This is the bearing tube at the end of a suspension arm, on which a two-roller bogie rocks; 240 a year.

Datum: the bogie's middle plane.
- The arm is a 12 mm steel plate, with faces 2 and 14 to one side. Its hole is cut to suit your tube, which is welded in.
- The bogie's two cheeks have their inner faces at ±58, and a 20 mm pin joins them.
- The pin turns in two flanged bronze bushes, 20 × 23 × 16.5 with flanges 1.5 thick, pressed into your tube. Leave 0.2 play where a flange faces a cheek.
- A stop pin 20 in diameter runs parallel to the pivot, 38 from it, and moves with the bogie.

On a 3 g bump the bogie carries 3.8 kN. The rollers' rims touch from 28 to 56 on each side, so all of it may come on one rim. The bogie rocks up to 15° in mud and water.

A load on one rim acts 42 mm off the middle. If the bushes sat close together, one would lift and the other would bear on its edge. I therefore run the tube nearly from cheek to cheek: 116 less two flanges and two plays is 112.6 mm. The bushes' centres then lie 49.5 out, beyond the load, and both stay pressed. The worse one takes 3.5 kN over 20 × 16.5 mm, or 11 MPa.

The tube is 35 outside and 23 inside, drilled from S355 bar, which welds readily to the arm. At the arm's face the bending is 3.5 kN × 51.5 mm = 180 N·m; over 3,420 mm³ that is 53 MPa. The stop pin passes 10.5 mm away.

Welding pulls the bore out of true, so the bushes' seats are reamed once the tube is in its arm, and stay unpainted. The 23 is the reamed size: before welding the bore is drilled to 22.5, which leaves 0.5 for a reamer that runs right through. Both ends have 0.5 chamfers, which start the bushes.

The part in CadQuery (millimetres):

```python
"""Bogie boss. z runs along the bore from one end; the bogie's middle plane is at z = 56.3."""

import cadquery as cq

BOSS_D = 35
BUSH_D = 23
BUSH_FLANGE = 1.5
END_PLAY = 0.2
CHEEK_IN = 58

BOGIE_BOSS_HALF = CHEEK_IN - BUSH_FLANGE - END_PLAY

tube = (
    cq.Workplane("XY")
    .circle(BOSS_D / 2)
    .circle(BUSH_D / 2)
    .extrude(2 * BOGIE_BOSS_HALF)
    .faces("<Z or >Z")
    .edges()
    .chamfer(0.5)
)

result = tube
```
